- Stands between the two sheets of a flat suction panel, eight to a panel and two panels to a gripper: 6400 a year.
- The panel's walls are 50 mm high, with a 1 mm rubber gasket above and below that is squeezed to 0.85 mm.
- Vacuum of 0.3 bar presses the sheets together; a post in the middle props about 210 by 150 mm.
- Four posts per panel also hang it from the frame: an M8 screw enters 15 mm from above. Up to 100 kg of cartons and a 13 kg panel hang on these four; in the fastest swings one of them takes 1.5 kN.
- An M4 screw enters 11 mm from below through the lower sheet.
- Air ports in the lower sheet come within 17 mm of a post's centre and must stay open.

The length follows from the neighbours: 50 + 2 × 0.85 = 51.7 mm. At that length the sheets stay flat when the gaskets are squeezed.

Loads are small. A middle post is pressed with 0.03 N/mm² × 210 × 150 = 945 N, and a hanging post carries at most 1500 N. The diameter is therefore set by the M8 thread. At 18 mm there are 5 mm of wall round it, and the nearest port is still 7 mm clear.

The posts are turned from 6061-T6 bar, which is light and holds a thread. The M8 thread is 20 mm deep and the M4 thread 13 mm. The drilled holes leave nearly 13 mm of solid metal between them, so no air leaks through. All posts get both threads, though only half use the M8: one part can't be put in the wrong place.

CAD program (CadQuery, mm):

```python
"""Panel post."""

import cadquery as cq

SQUEEZED = 0.85  # what the screws leave of a rubber gasket's thickness
PITCH = {3: 0.5, 4: 0.7, 5: 0.8, 6: 1, 8: 1.25, 10: 1.5, 12: 1.75, 16: 2, 20: 2.5}


def tap_drill(d):
    return round(d - PITCH[d] + 0.01, 1)


PANEL_WALL = (12, 50)
PANEL_GASKET_T = 1
PANEL_ROOM = PANEL_WALL[1] + 2 * SQUEEZED * PANEL_GASKET_T

result = (
    cq.Workplane("XY")
    .circle(18 / 2)
    .extrude(PANEL_ROOM)
    .faces("<Z or >Z")
    .edges()
    .chamfer(0.5)
    .faces(">Z")
    .workplane()
    .cboreHole(tap_drill(8), 8, 20, 20 + 3 * PITCH[8])
    .faces("<Z")
    .workplane()
    .cboreHole(tap_drill(4), 4, 13, 13 + 3 * PITCH[4])
)
```
